A labelling unit hangs on an upright steel mast, and the mast needs a foot on the machine's table.

Datum: the mast's axis at the table's surface. The mast is a tube 60 mm outside with a 4 mm wall. The table has four M8 threads on a 106 mm circle, at 45° to its edges, and a 30 mm hole on the axis for cables that come down inside the mast.

The unit weighs 45 kg and its centre is about 200 mm to one side, so the foot sees a steady moment of 88 N m. The mast must not turn or rock, and must lift out for transport. Quantity is six a year, in a dry factory.

Everything about the mast is round, so the foot is turned from 6061 bar in one piece, with no weld to distort the bore.

A flange of 130 x 12 mm takes four M8 screws. They stand 75 mm apart, so the moment pulls two of them with 88 / 0.075 = 1,170 N together. The boss is 80 mm across and the whole foot is 50 mm high.

The bore is 60.2 mm and holds the mast over 45 mm. Taking a 30 mm lever between the pressures at top and bottom, the side force is 2.9 kN. The wall there is 9.9 mm thick.

Below, the bore narrows to 44 mm: the tube's wall stands on this ledge, and the cables pass. Two M8 set screws at right angles press the mast against the far side and stop it from turning.

The part in CadQuery (millimetres):

```python
"""Mast socket."""

import cadquery as cq

CLEAR = {3: 3.4, 4: 4.5, 5: 5.5, 6: 6.6, 8: 9, 10: 11, 12: 13.5}  # ISO 273 medium
LEAD_IN = 1  # chamfer on turned edges
MAST_D = 60
SOCKET_D, SOCKET_HIGH, SOCKET_FLANGE, SOCKET_BOLTS = 80, 50, (130, 12), (4, 106)


def make_mast_socket():
    d, thick = SOCKET_FLANGE
    count, bolt_circle_d = SOCKET_BOLTS
    flange_r, socket_r = d / 2, SOCKET_D / 2
    bore_r, drain_r, floor = (MAST_D + 0.2) / 2, 44 / 2, 5
    outline = [
        (drain_r + LEAD_IN, 0),
        (flange_r - LEAD_IN, 0),
        (flange_r, LEAD_IN),
        (flange_r, thick - LEAD_IN),
        (flange_r - LEAD_IN, thick),
        (socket_r, thick),
        (socket_r, SOCKET_HIGH - LEAD_IN),
        (socket_r - LEAD_IN, SOCKET_HIGH),
        (bore_r + LEAD_IN, SOCKET_HIGH),
        (bore_r, SOCKET_HIGH - LEAD_IN),
        (bore_r, floor),
        (drain_r + LEAD_IN, floor),
        (drain_r, floor - LEAD_IN),
        (drain_r, LEAD_IN),
    ]
    body = cq.Workplane("XZ").polyline(outline).close().revolve(360, (0, 0, 0), (0, 1, 0))
    bolts = (
        cq.Workplane("XY")
        .polarArray(bolt_circle_d / 2, 45, 360, count)
        .circle(CLEAR[8] / 2)
        .extrude(thick)
    )
    right = cq.Workplane("YZ", origin=(0, 0, 32)).circle(8 / 2).extrude(SOCKET_D)
    front = cq.Workplane("XZ", origin=(0, 0, 32)).circle(8 / 2).extrude(SOCKET_D)
    return body.cut(bolts).cut(right).cut(front)


result = make_mast_socket()
```
